An arm reaches forward from the X carriage of a pipetting robot and guides the head's fore-and-aft travel. Measured from the carriage's top front edge, its seat runs 76 mm back, and the cross beam lies beneath. Two 15 mm ball rails, 280 mm long, go on the arm's right face from 47 to 327 mm in front, with centrelines 4 mm above and 44 mm below the edge. A belt idler sits 314 mm in front and 36 mm up, with 6 mm of adjustment. The belt's motor has its own bracket to the right, its shaft 31 mm behind the edge and 36 mm up; its four screws, on a 31 mm square, are reached only from the left. Another belt crosses 75 mm below the edge. The right face also takes two M5 stop pins, 50 and 322 mm in front and 31 mm below the edge, and an M8 × 1 home sensor, 304 mm in front and 9 mm below. An M5 transport screw passes through the arm 256 mm in front and 20 mm below. M3 screws hold a cover to the arm's top and underside, 24 and 194 mm in front, and two M4 screws hold a cable chain's lug to its rear end, 32 and 50 mm up. Seating tips lifts with 160 N, 129 mm in front and 104 mm right of the rail face, through ball carriages 111 mm in front. Yearly need: 300.

The load hangs to one side, so the arm twists as well as bends. From the middle of a 15 mm plate the lever is 111.5 mm, which gives 17.8 N m. With a twist constant of 0.307 × 120 × 15³ = 124,000 mm⁴ over 111 mm, the plate's twist lifts the tips about 0.07 mm. Stiffness goes with the cube of the thickness, so a thinner plate would lose it quickly.

The plate is 120 mm high where it carries the rails. Over the carriage only 60 mm is left, because the carriage and cross beam lie below. Bending there is 160 × 129 / (15 × 60² / 6) = 2.3 MPa. The step starts 6 mm ahead of the carriage, so its 6 mm inside radius ends just where the seat begins.

It is milled from aluminium 6061 plate. Three M5 threads in the lower edge hold it to the carriage. A slot lets the idler slide to tension the belt, and four 6.5 mm holes pass the motor's screws and key.

The part in CadQuery (millimetres):

```python
"""Y beam."""

from math import copysign
import cadquery as cq


class Block:
    """The room that a piece or feature takes. A piece's origin is the middle of its block's underside."""

    def __init__(self, left, right, front, back, bottom, top):
        self.left, self.right = left, right
        self.front, self.back = front, back
        self.bottom, self.top = bottom, top

    @property
    def size(self):
        return cq.Vector(self.right - self.left, self.back - self.front, self.top - self.bottom)

    @property
    def middle(self):
        return cq.Vector(self.left, self.front, self.bottom) + self.size / 2


class MGN15:
    """A miniature ball rail and its carriage."""
    pitch = 40
    seat = 5.5  # height at which the rail's screws bear
    top = 16
    gap = 4
    block_long = 42.1
    steel = 26.7  # the carriage's body between its plastic end caps


PITCH = {3: 0.5, 4: 0.7, 5: 0.8, 6: 1, 8: 1}  # the tapped M8 threads have the fine pitch
CLEAR = {3: 3.4, 4: 4.5, 5: 5.5, 6: 6.6, 8: 9}
COUNTERBORE = {3: 6.5, 4: 7.5, 5: 10, 6: 11}
NEMA17_HOLES = 31
BUFFER, SENSOR_LONG, OFF_RAIL = 10, 25, 13  # stop pins and home sensors stand beside their rails
HOME = 5  # a carriage's steel reaches its sensor's axis this far before the stop pin
SKIN = 1.52
BEAM = Block(-335, 335, 432, 495.5, 274, 375)
TENSION = 6
CARRIAGE = Block(-278, -158, 424, 504, BEAM.top + MGN15.top, 400)
Y_TRAVEL = (-40, 180)  # a single tip on the rear cone reaches every row
ARM, ARM_STEP = Block(CARRIAGE.left, -263, 97, 500, 340, 460), CARRIAGE.front - 2
Y_RAIL, Y_RAILS, Y_BLOCK = 280, (380 - 48 / 2, 380 + 48 / 2), 168
Y_RAIL_MIDDLE = ARM.front + Y_RAIL / 2
BRACKET = Block(-245, -236, 428, 482, CARRIAGE.top, ARM.top)
Y_MOTOR, Y_SPAN = cq.Vector(BRACKET.right, BRACKET.middle.y, 436), 345
SADDLE = Block(ARM.right + MGN15.top, -209, 126, 184, 337, 423)


def ends(block, travel):
    """Where the two stop pins stand that the carriages meet."""
    reach = (MGN15.block_long + BUFFER) / 2
    return block + travel[0] - reach, block + travel[1] + reach


def home(block, end):
    """Where the sensor stands that sees a carriage near this end of its travel."""
    return block + end + copysign(MGN15.steel / 2 - HOME, end)


def solid(block):
    return cq.Workplane("XY", origin=block.middle.toTuple()).box(*block.size.toTuple())


def tapped(heads, d, length):
    """Threads go 1.5 pitches past the screws' tips and their core holes as far again."""
    pitch = PITCH[d]
    threads = heads.circle(d / 2).extrude(length + 1.5 * pitch)
    cores = heads.circle((d - pitch) / 2).extrude(length + 3 * pitch)
    return threads.union(cores)


# Where the heads bear; each workplane's normal is the way the shanks point
ARM_SCREWS = (
    cq.Workplane("XY", origin=(ARM.middle.x, 462, CARRIAGE.bottom))
    .rarray(1, 30, 1, 3)
)
Y_RAIL_SCREWS = (
    cq.Workplane("ZY", origin=(ARM.right + MGN15.seat, Y_RAIL_MIDDLE, 0))
    .pushPoints([(z, MGN15.pitch * i) for z in Y_RAILS for i in range(-3, 4)])
)
COVER_TOP_SCREWS = (
    cq.Workplane("YX", origin=(ARM.middle.x, 0, ARM.top + SKIN))
    .pushPoints([(230, 0), (400, 0)])
)
COVER_UNDER_SCREWS = (
    cq.Workplane("XY", origin=(ARM.middle.x, 0, ARM.bottom - SKIN))
    .pushPoints([(0, 230), (0, 400)])
)
X_LUG_SCREWS = (
    cq.Workplane("XZ", origin=(ARM.middle.x, ARM.back + SKIN, 0))
    .pushPoints([(0, 432), (0, 450)])
)
Y_BUFFERS = (
    cq.Workplane("ZY", origin=(ARM.right, 0, Y_RAILS[0] + OFF_RAIL))
    .pushPoints([(0, y) for y in ends(Y_BLOCK, Y_TRAVEL)])
)
# the gap is half the range: 0.75 to a steel carriage
Y_SENSOR = (
    cq.Workplane("ZY", origin=(ARM.right + MGN15.gap - 0.75, 0, Y_RAILS[1] - OFF_RAIL))
    .pushPoints([(0, home(Y_BLOCK, Y_TRAVEL[0]))])
)

step = solid(
    Block(ARM.left, ARM.right, ARM_STEP - 4, ARM.back + 20, ARM.bottom - 20, CARRIAGE.top)
).edges("|X").fillet(6)

idler_slot = (
    cq.Workplane("YZ", origin=(ARM.left, Y_MOTOR.y - Y_SPAN, Y_MOTOR.z))
    .slot2D(TENSION + CLEAR[5], CLEAR[5])
    .extrude(ARM.size.x)
)

# the motor's screws go in through these
motor_holes = (
    cq.Workplane("YZ", origin=(ARM.left, Y_MOTOR.y, Y_MOTOR.z))
    .rarray(NEMA17_HOLES, NEMA17_HOLES, 2, 2)
    .circle(COUNTERBORE[3] / 2)
    .extrude(BRACKET.left - ARM.left)
)

transport_hole = (
    cq.Workplane("YZ", origin=(ARM.left, Y_BLOCK, SADDLE.middle.z))
    .circle(CLEAR[5] / 2)
    .extrude(40)
)

arm = (
    solid(ARM)
    .cut(step)
    .cut(idler_slot)
    .cut(motor_holes)
    .cut(transport_hole)
    .cut(tapped(ARM_SCREWS, 5, 20))
    .cut(tapped(Y_RAIL_SCREWS, 3, 12))
    .cut(tapped(Y_BUFFERS, 5, 8))
    .cut(tapped(Y_SENSOR, 8, SENSOR_LONG))
    .cut(tapped(COVER_TOP_SCREWS, 3, 8))
    .cut(tapped(COVER_UNDER_SCREWS, 3, 8))
    .cut(tapped(X_LUG_SCREWS, 4, 8))
)

result = arm.translate((-ARM.middle.x, -ARM.middle.y, -ARM.bottom))
```
